A cap for the turning hub of a drone camera gimbal, where cables come out of a hollow shaft and bend into the arm.

Heights are from the underside of the arm's end plate, on the yaw axis:
- The plate has a rim 6 mm high, round at the front, 18.6 mm across, and 13.1 mm wide where it runs back to the arm. The rim is 1.1 mm thick.
- The arm's body, 15 mm wide, begins 13.9 mm behind the axis; the cover should meet it flush.
- A fixed collar ends 1.9 mm below the datum.
- The camera head sweeps past 7.9 mm above it.
- Cables inside need the height up to 5 mm.
- It goes on by hand once the cables are in, and must not touch the collar.
- Only handling loads. 20,000 a year.

A cover that snaps on by hand wants a tough, flexible plastic, so this is moulded in unfilled PA6 with 0.9 mm walls.

The skirt starts 1.0 mm below the plate, which leaves 0.9 mm of height above the collar. The roof ends 7.4 mm above it, 0.5 mm short of the passing head. Outside, the round end is 20.5 mm across and the sides run back 15 mm apart, in line with the arm.

Three barbs catch under the plate: one at the round end, 0.3 mm deep, and two at the ends of the skirt, 0.4 mm deep. The round end is hooked on first; then the free ends of the skirt spring over the plate. Below each barb a slope leads it on.

Inside, a ledge sits 0.2 mm above the rim and stops the cover from being pushed down too far. The middle stays open for the cables. The mould parts at the rim, and a slide from the open end frees the barbs.

The part in CadQuery (millimetres):

```python
"""Hub cover. Two barbs at the ends of its skirt, and one at its round end, catch behind the arm's tongue, which is its end plate.

z runs up the yaw axis, with the plate's underside at z = 23.6; y points to the front.
"""

import math
import cadquery as cq

DRAFT = 0.7
FIT = 0.05  # play a side between skirt and plate, and at the seam with the arm
HOOK_NOSE = 0.9
BASE_H = 16.3
CUP_END = 7.3
HUB_D, HUB_FROM, HUB_TO, HUB_SEAM, HUB_WALL = 20.5, 22.6, 31, -13.9, 0.9
ARM_W = 15
ARM_NECK_R = 4
ARM_EDGE = 0.45
TONGUE_WALL, TONGUE_RIM, HUB_BARB_L = 1.1, 6, 2.8  # thickness and height of the plate's rim, and the length of a barb
HUB_BARB, HUB_END_BARB, HUB_PLAY = 0.4, 0.3, 0.2  # the barbs at the hub cover's sides and round end, and the room between its ledge and the tongue's rim


def tan(angle):
    return math.tan(math.radians(angle))


SEAM_PLANE = cq.Plane(origin=(0, HUB_SEAM + FIT, HUB_FROM), xDir=(1, 0, 0), normal=(0, 1, -tan(DRAFT)))


def hub_outline(z, inset=0, past=0):
    """Seen along the yaw axis; the limb ends so far past the seam."""
    drum, side, end = HUB_D / 2 - inset, ARM_W / 2 - inset, HUB_SEAM - past
    # centre of the neck's fillet, which is the same for every inset
    reach = HUB_D / 2 + ARM_NECK_R
    neck_x = ARM_W / 2 + ARM_NECK_R
    neck_y = -math.sqrt(reach**2 - neck_x**2)
    x, y = neck_x * drum / reach, neck_y * drum / reach
    return (
        cq.Workplane("XY", origin=(0, 0, z))
        .moveTo(-side, end)
        .lineTo(side, end)
        .lineTo(side, neck_y)
        .tangentArcPoint((x, y), relative=False)
        .threePointArc((0, drum), (-x, y))
        .tangentArcPoint((-side, neck_y), relative=False)
        .close()
    )


def hub_cover_room():
    """A ledge under the roof stops the cover on the tongue's rim."""
    ledge = BASE_H + CUP_END + TONGUE_RIM + HUB_PLAY
    lower = hub_outline(HUB_FROM, HUB_WALL, 1).extrude(ledge - HUB_FROM, taper=DRAFT)
    upper = hub_outline(ledge, HUB_WALL + TONGUE_WALL, 1).extrude(HUB_TO - HUB_WALL - ledge, taper=DRAFT)
    return lower.union(upper)


def hub_barb(wall, reach):
    """Section of a barb on the inside of the hub cover's skirt, which lies at x = wall."""
    face, tip = BASE_H + CUP_END, wall - FIT - reach
    return [(wall + FIT, HUB_FROM), (wall + FIT, face), (tip, face), (tip, face - HOOK_NOSE / 5), (wall, HUB_FROM)]


cover = (
    hub_outline(HUB_FROM, 0, 2)
    .extrude(HUB_TO - HUB_FROM, taper=DRAFT)
    .faces(">Z")
    .edges()
    .fillet(ARM_EDGE)
    .cut(cq.Workplane(SEAM_PLANE).rect(50, 50).extrude(-10))
    .cut(hub_cover_room())
)

side_barbs = (
    cq.Workplane("XZ")
    .workplane(offset=-HUB_SEAM - FIT)
    .polyline(hub_barb(ARM_W / 2 - HUB_WALL, HUB_BARB))
    .close()
    .extrude(-HUB_BARB_L)
    .mirror("YZ", union=True)
)

end_barb = (
    cq.Workplane("YZ")
    .polyline(hub_barb(HUB_D / 2 - HUB_WALL, HUB_END_BARB))
    .close()
    .extrude(HUB_BARB_L / 2, both=True)
)

result = cover.union(side_barbs).union(end_barb)
```
